The lower skin of a small aircraft's tail panel is only 1 mm thick, too thin to hold the screws of a service lid. This part backs it up.

Datum: the servo's shaft; x forward, y along the shaft.
- Opening for the lid: x = −26 to 46, y = −62 to 34. The lid lies in it and is 1.2 mm thick, its outer face 0.2 mm proud of the skin.
- Lid screws: 2.9 x 9.5 mm tapping, at x = −16 and 36, y = −55 and 27, square to the skin.
- The servo and its mounting posts hang from the lid and pass through within x = −18 to 38, y = −42 to 8.
- The pocket in the foam above ends 7 mm outside the opening.
- The lid carries the servo, whose pushrod pulls with up to 109 N.
- 40 a year, outdoors.

The screws need depth that the skin lacks, so a frame bonded inside it carries four bosses. Each is 7.5 mm in diameter with a 2.3 mm pilot hole, which gives the 9.5 mm screw about 8 mm of grip.

The frame is 2 mm thick, follows the panel's curve and leaves 0.15 mm for glue. It laps 6 mm behind the skin, 1 mm less than the foam's pocket. The window is 64 x 70 mm, from x = −22 to 42 and y = −49 to 21, so the servo and its posts pass freely.

The end bands are 19 mm wide because the screws sit there. The side bands need only support the lid, and are 10 mm. Sintered PA12 gives the curved frame and its bosses in one piece, without a tool.

CAD program (build123d, mm):

```python
"""Tail servo seat right.

Drawn where it lies in the tail panel: x forward, y along the panel, z up from its chord plane, so that the lid is below.
The brief's datum, the servo's shaft, lies at x = -1562.2, y = 385, z = -1.6.
"""

import math
from collections import namedtuple
from functools import cache
from build123d import *

Panel = namedtuple("Panel", "nose sweep tail taper thick camber skin")  # edges at y = 0 and their slopes
Flap = namedtuple("Flap", "panel y0 x0 y1 x1 servo_y leaf travel")
GLUE = 0.15  # bond line
PRINT_WALL = 1.2
TAIL = Panel(-1384, 0.139, -1713, 0.032, 0.11, 0, 1.0)
TAIL_ENDS = (97, 761)
RUDDERVATOR = Flap(TAIL, TAIL_ENDS[0], -1642, TAIL_ENDS[1], -1642, 385, 7.5, 25)
HINGE_SINK = 3.4
SERVO = (40, 20, 37)  # standard servo case, holes 48 x 10, 25-tooth spline
ROD = 80
SERVO_COVER = (-26, 46, -62, 34)  # from the output shaft: along the chord, along the hinge
PILOT_D = 2.3
COVER_SCREW = 9.5


def rod(d, start, way, length):
    return Solid.make_cylinder(d / 2, length, Plane(start, z_dir=way))


def lines(*points):
    return [Edge.make_line(a, b) for a, b in zip(points, points[1:])]


def spline(points):
    return Edge.make_spline([Vector(p) for p in points], parameters=list(range(len(points))))


def figure(points, r=0):
    """A flat figure through corner points, rounded by r."""
    face = Face(Wire.make_polygon(points))
    return face.fillet_2d(r, face.vertices()) if r else face


def upright(face, z0, z1):
    return Solid.extrude(Pos(0, 0, z0) * face, (0, 0, z1 - z0))


def landing(body, start, way):
    """The tangent plane where a line first meets a body."""
    point, normal = min(body.find_intersection_points(Axis(start, way)), key=lambda hit: (hit[0] - Vector(start)).length)
    normal = -normal if normal.dot(Vector(way)) > 0 else normal
    return Plane(point, x_dir=Vector(1, 0, 0) - normal * normal.X, z_dir=normal)


def edges_at(panel, y):
    return panel.nose - panel.sweep * y, panel.tail + panel.taper * y


def ordinate(panel, u, side):
    """Height over chord of a NACA four-digit section at the fraction u of its chord."""
    half = 5 * panel.thick * (0.2969 * u ** 0.5 - 0.126 * u - 0.3516 * u ** 2 + 0.2843 * u ** 3 - 0.1036 * u ** 4)
    return side * half + panel.camber * (1 - ((u - 0.4) / (0.4 if u < 0.4 else 0.6)) ** 2)


def inside_z(panel, x, y, side):
    """Height of a skin's inner face."""
    front, rear = edges_at(panel, y)
    return ordinate(panel, (front - x) / (front - rear), side) * (front - rear)


def surface(panel, y, side, out=0, end=1, edges=None, rise=0):
    """Points from the leading edge back, out from the skin's inner face."""
    front, rear = edges or edges_at(panel, y)
    spot = lambda u: Vector(front - u * (front - rear), y, rise + ordinate(panel, u, side) * (front - rear))
    points = [spot(0) + Vector(out, 0, 0)]
    for k in range(1, 21):
        u = end * (1 - math.cos(k * math.pi / 22)) / (1 - math.cos(20 * math.pi / 22))
        way = (spot(u + 1e-5) - spot(u - 1e-5)).normalized()
        points.append(spot(u) + Vector(way.Z, 0, -way.X) * (out * side))
    return points


def aerofoil(panel, y, out, end=1, edges=None, rise=0):
    upper, lower = (surface(panel, y, side, out, end, edges, rise) for side in (1, -1))
    return Wire([spline(upper[:0:-1] + lower), *lines(lower[-1], upper[-1])])


@cache
def panel_body(panel, y0, y1, out, end=1):
    return Solid.make_loft([aerofoil(panel, y, out, end) for y in (y0, y1)], True)


def seat(body, wall, rim, window, screws):
    """A frame that is bonded behind an opening and carries its cover's screws."""
    with BuildPart() as frame:
        add(body(wall + GLUE))
        add(rim, mode=Mode.INTERSECT)
        add(body(wall + GLUE + 2), mode=Mode.SUBTRACT)
        add(window, mode=Mode.SUBTRACT)
        add([rod(7.5, s.from_local_coords((0, 0, -wall - 1.3)), -s.z_dir, COVER_SCREW - wall - 1) for s in screws])
        add([rod(PILOT_D, s.origin, -s.z_dir, COVER_SCREW + 1) for s in screws], mode=Mode.SUBTRACT)
    return frame.part


@cache
def hinge_plane(flap):
    """y along the hinge, x forward; the hinge lies just under the upper skin."""
    a, b = (Vector(x, y, inside_z(flap.panel, x, y, 1) + flap.panel.skin - HINGE_SINK) for x, y in ((flap.x0, flap.y0), (flap.x1, flap.y1)))
    forward = (b - a).cross(Vector(0, 0, 1)).normalized()
    return Plane(a, x_dir=forward, z_dir=forward.cross(b - a))


@cache
def servo_shaft(flap):
    """Where the servo's arm turns, on the hinge's plane: one pushrod's length from the hinge."""
    plane, y = hinge_plane(flap), flap.servo_y - flap.y0
    floor = max(inside_z(flap.panel, p.X, p.Y, -1) - p.Z for p in (plane.from_local_coords((ROD + dx, y + dy, 0)) for dx in (-19, 38) for dy in (-42, 0)))
    z = round(floor + SERVO[1] / 2 + 0.6)
    return Vector(math.sqrt(ROD ** 2 - z ** 2), y, z)


def servo_plane(flap):
    return Plane(hinge_plane(flap).location * Location(servo_shaft(flap)))


def servo_opening(flap, grow=0, sides=0):
    x0, x1, y0, y1 = SERVO_COVER
    corners = [servo_plane(flap).from_local_coords((x, y, 0)) for x, y in ((x0 - grow, y0 - grow - sides), (x1 + grow, y0 - grow - sides), (x1 + grow, y1 + grow + sides), (x0 - grow, y1 + grow + sides))]
    return figure([(p.X, p.Y) for p in corners], 6 + grow / 2)


def servo_bay(flap):
    return lambda depth: panel_body(flap.panel, flap.servo_y - 110, flap.servo_y + 90, PRINT_WALL - depth, 0.8)


@cache
def servo_cover_screws(flap):
    x0, x1, y0, y1 = SERVO_COVER
    return [landing(servo_bay(flap)(0), servo_plane(flap).from_local_coords((x, y, -60)), (0, 0, 1)) for x in (x0 + 10, x1 - 10) for y in (y0 + 7, y1 - 7)]


@cache
def servo_seat(flap):
    return seat(servo_bay(flap), PRINT_WALL, upright(servo_opening(flap, 6), -60, -1), upright(servo_opening(flap, -4, -9), -60, 10), servo_cover_screws(flap))


result = servo_seat(RUDDERVATOR)
```
